Hard water leaves flakes in a kettle, and this part keeps those over 0.3 mm out of the spout. The user takes it out and puts it back by hand from inside the jug, through a 77 mm mouth, without tools.

It fits a window in the jug's front wall, 32 mm square with 5 mm corners. The wall is 0.5 mm stainless, curved to a 58 mm radius at mid-window and leaning in by 15 degrees. An upright bar of the same sheet, 2 mm wide, crosses the middle of the window. The spout outside leaves about 20 mm of room. A 2 mm drain hole also leads through the wall into the spout, 59 mm below the middle of the window.

Pouring runs at about 0.1 L/s and must not be choked. Expect boiling water, scale and descaling acid. We build 200,000 kettles a year, with one in each.

A frame is injection moulded in PP round a fine nylon mesh. PP stands boiling water and descaler, and moulding the mesh in leaves no joint to open.

The frame is 31.8 mm square in the 32 mm window, with walls about 1.3 mm thick. That leaves about 29 mm square of mesh. If 45 percent of it is open, 0.1 L/s passes at about 0.3 m/s, which costs only some 4 mm of water head.

The frame doesn't reach the drain hole, which lets flakes up to 2 mm into the spout, against the 0.3 mm allowed. This need is missed until the hole goes, so the jug's designer is asked to leave it out of the wall. About 7 mL then stays in the foot of the spout after pouring, and leaves with the next cup.

Pads at top and bottom bear on the inside of the wall and stop the frame going through. A barb on each side catches 0.5 mm beyond the window's edge. The barbs slope both ways, so the side bars spring in on a push or a pull. A fin 1.6 mm thick stands about 9 mm proud of the frame for the fingers, with its corners rounded to 5 mm.

The fin joins the frame only at its two ends. If it ended on the frame's thin walls, each end would hold through a neck of about 1.1 x 1.6 mm. A sideways push of 10 N at its edge, 9 mm up, puts 45 N mm on each end, or about 95 MPa in such a neck, and PP yields near 30 MPa. So the fin is 34 mm long and stands on the pads, with a foot at each end that is 3 mm long, 4 mm thick and 4 mm high. The same push then gives about 7 MPa there.

The barbs need two slides in the mould; the rest opens straight.

The model, in CadQuery:

```python
"""Filter, drawn lying flat.

The origin is mid-window on the wall's outer face; +y runs up the wall, +z out into the spout.
"""

from math import asin, cos, degrees, radians, sin, sqrt
import cadquery as cq

SHEET = 0.5
HEM_Z = 23
TOP_Z = 212
HEM_R = 80
FLANK = cq.Edge.makeThreePointArc(
    cq.Vector(HEM_R, 0, HEM_Z), cq.Vector(72, 0, 122), cq.Vector(50.3, 0, TOP_Z)
)
OUTLET_Z = 185
OUTLET_W = 32
OUTLET_CORNER = 5
FILTER_DEPTH, FILTER_WALL, FILTER_FIN, MESH_Z, MESH_T = 4.8, 1.3, 14, -4, 0.2
FIN_L, FOOT_L, FOOT_T, FOOT_H = 34, 3, 4, 4  # the fin and its feet


def flank(z, off=0.0):
    """The shell's radius at height z, off outside its outer face."""
    center = FLANK.arcCenter()
    return center.x + sqrt((FLANK.radius() + off) ** 2 - (z - center.z) ** 2)


def lean(z):
    return degrees(asin((z - FLANK.arcCenter().z) / FLANK.radius()))


def rising(angle):
    return cq.Vector(cos(radians(angle)), 0, sin(radians(angle)))


OUTLET = cq.Plane((flank(OUTLET_Z), 0, OUTLET_Z), (0, 1, 0), rising(lean(OUTLET_Z)))


def jug(off=0.0, top=TOP_Z + 10):
    """The solid within the shell's outer face, grown by off."""
    low, mid, high = [(flank(z, off), z) for z in (HEM_Z - 5, 120, top)]
    return (
        cq.Workplane("YZ")
        .moveTo(*low)
        .threePointArc(mid, high)
        .lineTo(0, top)
        .lineTo(0, low[1])
        .close()
        .revolve(360, (0, 0, 0), (0, 1, 0))
    )


def prism(points, half):
    """A side outline (x, z), half wide to each side."""
    return cq.Workplane("XZ").polyline(points).close().extrude(half, both=True)


def rounded_rect(width, height, radius):
    return cq.Sketch().rect(width, height).vertices().fillet(radius)


def outlet_plug(inset, low, high, draft=0.0):
    """The outlet's outline less inset, from low to high along its normal."""
    width = OUTLET_W - 2 * inset
    return (
        cq.Workplane("XY", origin=(0, 0, low))
        .placeSketch(rounded_rect(width, width, OUTLET_CORNER - inset))
        .extrude(high - low, taper=draft)
    )


def mesh_sheet():
    return outlet_plug(FILTER_WALL / 2, MESH_Z, MESH_Z + MESH_T)


edge = OUTLET_W / 2
catch = -edge ** 2 / (2 * flank(OUTLET_Z))

# two pads bear on the shell
body = (
    cq.Workplane("XY", origin=(0, 0, -FILTER_DEPTH))
    .placeSketch(rounded_rect(OUTLET_W - 2 * OUTLET_CORNER - 1, OUTLET_W + 3, 1))
    .extrude(FILTER_DEPTH, taper=1)
    .intersect(jug(-SHEET).val().moved(OUTLET.location.inverse))
    .union(outlet_plug(0.1, -FILTER_DEPTH, catch + 1, 1))
)

for side in (-1, 1):  # barbs, sloped both ways
    barb = [
        (side * (edge + x), catch + z)
        for x, z in ((-1.5, -0.2), (-0.15, -0.2), (0.5, 0.55), (0.5, 0.9), (-0.5, 2.8), (-1.5, 2.8))
    ]
    body = body.union(prism(barb, 2))

body = body.cut(outlet_plug(FILTER_WALL + 0.1, -FILTER_DEPTH, 3, -1))

# the fin stands on the pads, with a thick foot at each end
fin = (
    cq.Workplane("YX", origin=(0, 0, MESH_Z))
    .rect(FIN_L, 1.6)
    .extrude(MESH_Z + FILTER_FIN, taper=1)
)
feet = (
    cq.Workplane("YX", origin=(0, 0, MESH_Z))
    .rarray(FIN_L - FOOT_L, 1, 2, 1)
    .rect(FOOT_L, FOOT_T)
    .extrude(MESH_Z + FILTER_DEPTH + FOOT_H, taper=1)
)
body = body.union(fin).edges("|X").edges("<Z").fillet(5).union(feet)

result = body.cut(mesh_sheet())
```
